The piece joins a small motor to its gearbox and fixes two gear pins. Datum: the motor's face on its axis, z outward.

- Motor: boss 9.98 mm across and 2.4 mm high; two M2.5 threads on an 8.5 mm radius, in a face 2 mm thick. The motor may be fitted at any angle. Its 5.52 mm pinion passes through.
- Pins: hardened, 2 mm m6, starting at z = 0, at (6.06, ±3.5) mm. The pinion's mesh depends on their distance from the motor's axis.
- Gears turn from z = 4.1 mm.
- Gear case: 28 mm outside, 25.4 mm inside, its rim at z = 3 mm. Two M2 screws come through it at (0, ±10.6) mm and reach down to z = 0.3.
- Up to 100 N on each pin, shared with the case, which holds the pins from z = 16.4 mm in 2.05 mm slip holes.
- 3,000 a year.

Two diameters, a large bore and a draftable outline suit zinc die casting, and 3,000 a year carry the die. A casting alone wouldn't hold the gear centres. The 10.00 mm motor seat and the 1.98 mm pin holes are therefore reamed in one jig.

The flange is 28 mm across and 3 mm thick. A 25.2 mm spigot rises 1 mm into the case, with 0.2 mm of play. The total of 4 mm leaves 0.1 mm to the gears. The motor's screw heads are sunk in 5.7 mm countersinks.

These sit at 115 degrees, which leaves about 0.7 mm of metal to the pin holes and to the M2 threads. The pins press into the full thickness, of which 3.7 mm grips. With 100 N in the middle of the 12.7 mm up to the case, the base takes 11/16 of it, 69 N, and a moment of 3/16 x 100 x 12.7 = 238 N mm. About the middle of the grip that is 238 + 69 x 1.85 = 365 N mm, so the hole's edge sees 69 / (2 x 3.7) + 6 x 365 / (2 x 3.7²) = 89 MPa. The play in the case's holes adds about 20 MPa. Die-cast zinc yields at about 220 MPa, so the holes hold. Their holes have 0.3 mm lead-ins.

The model, in CadQuery:

```python
"""Gearbox base."""

import math
import cadquery as cq

SIDES = (1, -1)
M25_HOLE = 2.9
M25_SINK = 5.7  # countersink for ISO 10642 M2.5
MOTOR_BOSS_D = 10
MOTOR_SCREW_R = 8.5
MOTOR_TURN = 115  # keeps the motor's screws clear of pins and case screws
GEARBOX_D = 28
MODULE = 0.4
PINION_TEETH = 11
WHEEL_TEETH = 24
CENTRES = MODULE * (PINION_TEETH + WHEEL_TEETH) / 2
PIN_ANGLE = 30
PINS = [(CENTRES * math.cos(math.radians(PIN_ANGLE)), s * CENTRES * math.sin(math.radians(PIN_ANGLE))) for s in SIDES]
PIN_PRESS_D = 1.98
BASE_FLANGE, BASE_T, SPIGOT_D, BASE_STOCK = 3, 4, 25.2, 0.45
CASE_SCREW_R = 10.6
CASE_SCREWS = [(0, s * CASE_SCREW_R) for s in SIDES]
MOTOR_SCREWS = [(s * MOTOR_SCREW_R * math.cos(math.radians(MOTOR_TURN)), s * MOTOR_SCREW_R * math.sin(math.radians(MOTOR_TURN))) for s in SIDES]
LEAD_IN = 0.3


def turned(*points):
    """The half section (radius, z) of a round piece."""
    return cq.Workplane("XZ").polyline(points).close()


def gearbox_base_casting():
    r, spigot, cored = GEARBOX_D / 2, SPIGOT_D / 2, MOTOR_BOSS_D / 2 - BASE_STOCK
    section = turned((MOTOR_BOSS_D / 2 + LEAD_IN, 0), (r - 0.1, 0), (r, BASE_FLANGE), (spigot, BASE_FLANGE), (spigot - 0.05, BASE_T - LEAD_IN),
                     (spigot - 0.05 - LEAD_IN, BASE_T), (cored + 0.2, BASE_T), (cored, BASE_STOCK + LEAD_IN))
    return section.revolve(360, (0, 0, 0), (0, 1, 0))


result = (
    gearbox_base_casting()
    .faces(">Z").workplane(origin=(0, 0, BASE_T))
    .hole(MOTOR_BOSS_D)  # reamed with the pins' holes: it sets the centres of the first mesh
    .pushPoints(PINS).cskHole(PIN_PRESS_D, PIN_PRESS_D + 2 * LEAD_IN, 90)
    .pushPoints(CASE_SCREWS).hole(2)  # M2
    .pushPoints(MOTOR_SCREWS).cskHole(M25_HOLE, M25_SINK, 90)
)
```
